Three pins lift a wafer off its seat in a vacuum etcher, and one moving piece must carry them inside a tube and pass on a 30 mm stroke from an air cylinder below. Measured down from the tube's upper end, the tube is 39 mm wide to 40 mm, 13 mm wide to 154 mm and 28 mm wide beyond; in the low position the pins' shoulders, with M3 feet 6 mm long on a 32 mm circle, stand at 31 mm, and the shoulder of the bellows cap, 24 mm wide with an M5 stud 9 mm long, stands at 187 mm. The cylinder pushes with up to 314 mm² x 0.55 MPa = 173 N if a wafer sticks, one of the two places in each machine is at 100 °C and the other inside an electrode live with 400 kHz, whose voltage must not reach the cylinder, and 120 pieces are needed a year.

PEEK suits both places: it insulates the steel pins from the bellows and cylinder, and it stands 100 °C in vacuum. At 120 a year the piece is turned from bar.

- **Shape:** a 12 mm shaft with a 38 mm disc on top, 156 mm long in all. Both run with 0.5 mm of room all round in the tube, so nothing binds.
- **Travel:** the disc is 6 mm thick. It stays 3 mm above the tube's step when down and 1 mm below the tube's end when up.
- **Separate foot:** neither the disc nor the 24 mm bellows cap passes the 13 mm neck. The shaft therefore goes in from above and takes the cap's stud in an M5 hole from below.
- **Pins:** they screw into three M3 holes right through the disc, which trap no air.
- **Air in the foot:** the M5 hole is blind and 13 mm deep, so without a vent the 9 mm stud would shut air into its last 4 mm, which would seep into the vacuum long after pumping. A 1.5 mm hole from the shaft's side into the M5 hole, 11 mm above the shaft's lower end, lets it out above the stud's tip.
- **Strength:** the pins stand 10 mm outside the shaft. At its edge the disc sees 173 x 10 / (π x 12) = 46 N, and 6 x 46 / 6² = 8 MPa, which is low for PEEK.

The model, in build123d:

```python
"""Lifter spider, in its low position. z points up, and the tube's upper end is at z = 44."""

from math import cos, radians, sin
from build123d import *

LIFTER_TOP = 44
LIFTER_END = -190
PIN_STROKE = 30
BELLOWS_SEAT = 6
BELLOWS_L = 25
BELLOWS_CAP = 16
CUT = Mode.SUBTRACT


def across(axis, level):
    return {"X": Plane.YZ.offset(level), "Y": Plane.XZ.offset(-level), "Z": Plane.XY.offset(level)}[axis]


def circle_of(d, count, start=0, about=(0, 0)):
    turns = [radians(start + 360 * k / count) for k in range(count)]
    return [(about[0] + d / 2 * cos(a), about[1] + d / 2 * sin(a)) for a in turns]


def outline(corners):
    """A sketch through corners (u, v) or (u, v, radius)."""
    with BuildSketch() as sketch:
        Polygon(*[c[:2] for c in corners], align=None)
        for radius in sorted({c[2] for c in corners if len(c) > 2 and c[2]}):
            spots = [Vector(c[:2]) for c in corners if c[2:] == (radius,)]
            fillet([v for v in sketch.vertices() if any((Vector(v) - s).length < 1e-4 for s in spots)], radius)
    return sketch.sketch


def boss(axis, d, start, end, at=((0, 0),), mode=Mode.ADD):
    with Locations(*[across(axis, (start + end) / 2).location * Pos(u, v) for u, v in at]):
        Cylinder(d / 2, abs(end - start), mode=mode)


def bore(axis, d, start, end, at=((0, 0),)):
    boss(axis, d, start, end, at, CUT)


def turned(profile, mode=Mode.ADD, arc=360):
    """A revolve about z of (radius, z) corners."""
    revolve(Plane.XZ * outline(profile), Axis.Z, arc, mode=mode)


PIN_CIRCLE = 32
LIFT_PINS = circle_of(PIN_CIRCLE, 3)
SPIDER_TOP, SPIDER_END = LIFTER_TOP - PIN_STROKE - 1, LIFTER_END + BELLOWS_SEAT + BELLOWS_L + BELLOWS_CAP

with BuildPart() as part:
    turned([(0, SPIDER_END), (6, SPIDER_END), (6, SPIDER_TOP - 6), (19, SPIDER_TOP - 6), (19, SPIDER_TOP), (0, SPIDER_TOP)])
    bore("Z", 5, SPIDER_END, SPIDER_END + 13)
    bore("X", 1.5, 0, 7, [(0, SPIDER_END + 11)])  # vents the M5 hole above the stud's tip
    bore("Z", 3, SPIDER_TOP - 6, SPIDER_TOP, LIFT_PINS)

result = part.part
```
